We need the foot of a floor-standing ball launcher, 3,000 a year. Heights are from the floor; plan positions are from the column's axis, with x sideways and y to the rear.

The housing stands on the foot at 90 mm. Its flat underside is 62 mm wide, from y = -246 to 133, with 6.6 mm holes at x = ±13, y = -212 and 75. A screw head, 8 mm across and 3 mm high, hangs below it at x = 24, y = -45.

Four castors bear against the foot at 68 mm, at x = ±62, y = -208 and x = ±146, y = 99. They have M8 studs with 10 mm of thread, and their wheels trail by 17 mm.

Everything above weighs 7.3 kg, with its centre 400 mm up and 35 mm forward of the column. The machine must stand on a 10° slope facing any way, and resist a nudge at the top. Stay within 400 x 450 mm in plan.

The load is light but high, so the foot should be heavy. Cast iron gives about 4.6 kg in this shape and brings the common centre down to about 270 mm. That centre lies some 90 mm inside the line through the side castors' wheels, so the machine tips at about atan(90 / 270) = 18°.

Sand casting suits the open shell: 7 mm side walls, an 8 mm top under the housing, and 2° of draft. Wide rear arms and short front lobes reach the castors. Between them the foot narrows to 90 mm, which still carries the 62 mm housing on a raised flat.

Each castor has a boss with an M8 thread 16 mm deep, leaving 6 mm of iron above it. The housing's M6 bolts enter from below. Their seats lie 8 mm up, so the 6 mm heads stay inside the shell. A 10 mm hole clears the hanging screw head.

CAD program (FreeCAD, mm):

```python
"""Base. An iron shell with wide rear arms, short front lobes and a shallow waist."""

import math

import FreeCAD as App
import Part
from FreeCAD import Vector

BASE_UNDER, BASE_PARTING, BASE_TOP = 68, 82, 90
BOLT_SEAT_Z, WAIST_Z = 76, 73
BASE_WALL, BASE_DRAFT = 7, 2
BASE_SIDE = [(88, -248, 36), (86, -176, 32), (45, -160, 20), (45, 58, 80), (172, 58, 26), (172, 137, 26)]
WAIST_Y = (-148, -22)
CASTORS = [(-62, -208, -55), (62, -208, 35), (-146, 99, -50), (146, 99, 150)]  # x, y, angle of the trail from -y
BASE_BOLTS = [(x, y) for x in (-13, 13) for y in (-212, 75)]
STAY_SCREW = (24, -45)
SIDE = App.Rotation(Vector(1, 1, 1), 120)  # a piece drawn in (y, z), its height along x


def outline(corners, inset=0, z=0):
    """A wire through corners (x, y) or (x, y, radius), drawn in by inset all round."""
    if sum(a[0] * b[1] - a[1] * b[0] for a, b in zip(corners, [*corners[1:], corners[0]])) < 0:
        corners = corners[::-1]
    points, bends, edges = [Vector(c[0], c[1], z) for c in corners], [], []
    for k, corner in enumerate(corners):
        come = (points[k] - points[k - 1]).normalize()
        go = (points[(k + 1) % len(points)] - points[k]).normalize()
        turn = math.atan2(come.cross(go).z, come.dot(go))
        inward = Vector(-come.y - go.y, come.x + go.x, 0).normalize()
        tip = points[k] + inward * (inset / math.cos(turn / 2))
        r = max(corner[2] - math.copysign(1, turn) * inset, 0) if len(corner) > 2 else 0
        leg = r * math.tan(abs(turn) / 2)
        middle = tip + inward * math.copysign(r / math.cos(turn / 2) - r, turn)
        bends.append((tip - come * leg, middle, tip + go * leg))
    for before, (start, middle, end) in zip([bends[-1], *bends], bends):
        if (start - before[2]).Length > 1e-6:
            edges.append(Part.LineSegment(before[2], start).toShape())
        if (end - start).Length > 1e-6:
            edges.append(Part.Arc(start, middle, end).toShape())
    return Part.Wire(edges)


def prism(corners, inset, z0, z1, draft, edge=0):
    """The outline carried from z0 to z1, narrowing by draft, its far edge rounded."""
    near = outline(corners, inset, z0)
    far = outline(corners, inset + lean(z1 - z0, draft), z1)
    block = Part.makeLoft([near, far], True, True)
    if edge:
        rim = [e for e in block.Edges if all(abs(v.Z - z1) < 1e-5 for v in e.Vertexes)]
        block = block.makeFillet(edge, rim)
    return block


def drill(at, along, d, depth):
    """A hole that is drilled in a jig; a tapped one is drawn at its thread's diameter."""
    return Part.makeCylinder(d / 2, depth + 1, Vector(*at) - Vector(*along), Vector(*along))


def spun(profile, at=(0, 0)):
    """A profile of (r, z) or (r, z, corner radius), revolved about an upright axis."""
    face = Part.Face(outline(profile))
    face.rotate(Vector(0, 0, 0), Vector(1, 0, 0), 90)
    ring = face.revolve(Vector(0, 0, 0), Vector(0, 0, 1), 360)
    return ring.translated(Vector(at[0], at[1], 0))


def lean(height, draft):
    """How far a drafted wall leans over that height."""
    return abs(height) * math.tan(math.radians(draft))


BASE = BASE_SIDE + [(-x, y, r) for x, y, r in reversed(BASE_SIDE)]
BASE_HOLES = [drill((x, y, BASE_UNDER), (0, 0, 1), 8, 16) for x, y, _ in CASTORS]
BASE_HOLES += [drill((*at, BOLT_SEAT_Z), (0, 0, 1), 6.6, BASE_TOP - BOLT_SEAT_Z + 1) for at in BASE_BOLTS]
BASE_HOLES += [drill((*STAY_SCREW, BASE_TOP), (0, 0, -1), 10, 13)]  # for the screw head that hangs below the housing

ceiling = BASE_PARTING
base = prism(BASE, 0, BASE_PARTING, BASE_TOP - 1.5, BASE_DRAFT, edge=6.4)
base = base.fuse(prism(BASE, 9, BASE_TOP - 2, BASE_TOP, 30)).removeSplitter()
base = base.fuse(prism(BASE, 0, BASE_PARTING, BASE_UNDER, BASE_DRAFT, edge=3)).removeSplitter()

waist = [(WAIST_Y[0] - 10, BASE_UNDER - 1), (WAIST_Y[1] + 10, BASE_UNDER - 1), (WAIST_Y[1], WAIST_Z, 4), (WAIST_Y[0], WAIST_Z, 4)]
notch = Part.Face(outline(waist)).extrude(Vector(0, 0, 140))
notch.Placement = App.Placement(Vector(-70, 0, 0), SIDE)
base = base.cut(notch)
base = base.cut(prism(BASE, BASE_WALL, BASE_UNDER - 1, ceiling, BASE_DRAFT, edge=3))

for r, seat, places in ((12, BASE_UNDER, [c[:2] for c in CASTORS]), (9, BOLT_SEAT_Z, BASE_BOLTS)):
    boss = [(0, seat), (r, seat), (r + lean(ceiling - seat, 4), ceiling, 2.5), (r + 4.5, ceiling), (r + 4.5, ceiling + 1), (0, ceiling + 1)]
    base = base.fuse([spun(boss, at) for at in places]).removeSplitter()

base = base.cut(BASE_HOLES)

result = base.removeSplitter()
Part.show(result)
```
